A 5 inch camera drone needs a propeller that turns anticlockwise, seen from above, and lifts 14 N at 30,000 rpm. It sits on a serrated seat 11 mm across; above that seat the shaft is plain and 5 mm thick for 5.5 mm, then threaded M5 up to 14.2 mm, and a lock nut 5.6 mm high with a 12 mm flange clamps the hub. The motor's 28 mm rim lies 1.8 mm below the seat, and the drone's body stands 67.5 mm from the axis. Blades will strike grass and branches, so they should bend before they break; 2,000 a year.

Polycarbonate is tough enough to bend in a strike, and injection moulding gives the twisted blades directly. The bore is reamed to 5.0 mm afterwards, so the hub runs true on the shaft.

The hub is 13.5 mm across and 7 mm high. That brings the nut past the plain part of the shaft and leaves thread through its full height. Six blind holes from below keep the hub's walls even.

Three blades share the lift at 4.7 N each, on a 127 mm disc that clears the body by about 4 mm. The blade angle falls from 28 degrees at 13 mm radius to 16 at the tip; at 50 mm radius, 18 degrees gives a pitch of 2π x 50 x tan 18° = 102 mm, or 4 inches.

Bending is greatest at the root, so the blade is 3.2 mm thick there and blends into the hub with a 0.8 mm radius. The trailing edge thins from 1.1 mm near the hub to 0.4 mm in the fast outer part, where it costs most drag.

The model, in build123d:

```python
"""Propeller CCW."""

import math
from build123d import *

SHAFT_D = 5
BLADES, HUB_D, HUB_H, HUB_DRAFT, HUB_LEAD_IN = 3, 13.5, 7, 0.1, 0.3
HUB_BORE = SHAFT_D  # reamed: a push fit on the plain shank of the 5 mm shaft
CAMBER, CREST, ROOT_BLEND = 0.035, 0.3, 0.8
BLADE_WALL, EDGE_TAPER = 1.1, 1.5  # a blade keeps polycarbonate's least wall up to its trailing edge's taper, and the edge is thin only where it runs fast
AEROFOIL = [(0.01, 0.36), (0.05, 0.68), (0.15, 0.93), (CREST, 1), (0.5, 0.88), (0.7, 0.6), (0.86, 0.3), (1, 0)]  # share of the chord from the nose, share of the thickness
BLADE_ROWS = [  # radius, leading edge, trailing edge, blade angle, height of the chord's middle, thickness, thickness of the trailing edge
    (4, 3.6, -3.4, 18, 3.3, 3.7, BLADE_WALL), (8, 4.3, -3.9, 22, 3.3, 3.2, BLADE_WALL), (13, 5.4, -4.7, 28, 3.4, 2.5, BLADE_WALL), (20, 6.8, -5.2, 27, 3.4, 1.9, BLADE_WALL),
    (30, 7.8, -5, 24, 3.5, 1.5, 1), (40, 7.3, -3.9, 21, 3.6, 1.3, 0.6), (50, 5.9, -2.4, 18, 3.6, 1.2, 0.4), (57, 4.2, -1.6, 17, 3.7, 1.1, 0.4),
    (61, 2.6, -1.2, 16, 3.7, 1.1, 0.4), (63.5, 0.8, -0.8, 16, 3.7, 0.9, 0.4)]
UP = (Align.CENTER, Align.CENTER, Align.MIN)


def profile(corners, plane=Plane.XY):
    """A face from corners with radii."""
    with BuildSketch() as face:
        Polygon(*[c[:2] for c in corners], align=None)
        for x, y, radius in (c for c in corners if len(c) > 2 and c[2]):
            fillet(face.vertices().sort_by_distance((x, y, 0))[0], radius)
    flat = face.sketch.face()
    return plane * (flat if flat.normal_at().Z > 0 else -flat)


def mean_line(row, along):
    """(y, z) on a blade's cambered middle line, at that share of the chord from the nose."""
    lead, trail, angle, middle = row[1:5]
    chord = lead - trail
    return lead - along * chord, middle + chord * ((0.5 - along) * math.tan(math.radians(angle)) + 4 * CAMBER * along * (1 - along))


def blade_thickness(row, along, full):
    """Ahead of its crest a section is the aerofoil; behind it, it falls to the least wall and then to the trailing edge."""
    chord, thickest, edge = row[1] - row[2], row[5], row[6]
    if along <= CREST:
        return full * thickest
    body = BLADE_WALL + full * (thickest - BLADE_WALL)
    into_taper = max(0, 1 - (1 - along) * chord / min(EDGE_TAPER, (1 - CREST) * chord))
    return body - (body - edge) * into_taper ** 2


def aerofoil(row):
    """A blade's section: one curve from the trailing edge over the back, round the nose and along the underside."""
    stations = [(1, *s) for s in reversed(AEROFOIL)] + [(0, 0, 0)] + [(-1, *s) for s in AEROFOIL]
    points = [Vector(mean_line(row, along)) + (0, side * blade_thickness(row, along, full) / 2) for side, along, full in stations]
    with BuildSketch() as section:
        with BuildLine():
            add(Edge.make_spline(points, parameters=[-side * math.sqrt(along) for side, along, _ in stations]))
            Line(points[-1], points[0])
        make_face()
    return Plane.YZ.offset(row[0]) * section.sketch


with BuildPart() as blade:
    loft([aerofoil(row) for row in BLADE_ROWS])
with BuildPart() as propeller:
    Cone(HUB_D / 2, HUB_D / 2 - HUB_DRAFT, HUB_H, rotation=(0, 0, 180 / BLADES), align=UP)
    with PolarLocations(0, BLADES):
        add(blade.part)
    fillet([e for e in propeller.edges().filter_by(GeomType.BSPLINE) if math.hypot(e.center().X, e.center().Y) < HUB_D / 2], ROOT_BLEND)
    revolve(profile([(0, 0), (HUB_BORE / 2 + HUB_LEAD_IN, 0), (HUB_BORE / 2, HUB_LEAD_IN), (HUB_BORE / 2, HUB_H), (0, HUB_H)], Plane.XZ), Axis.Z, mode=Mode.SUBTRACT)
    with PolarLocations((HUB_D + HUB_BORE) / 4, 2 * BLADES, start_angle=30):  # cored from below
        Cone(1, 0.9, HUB_H - 2, align=UP, mode=Mode.SUBTRACT)

result = propeller.part
```
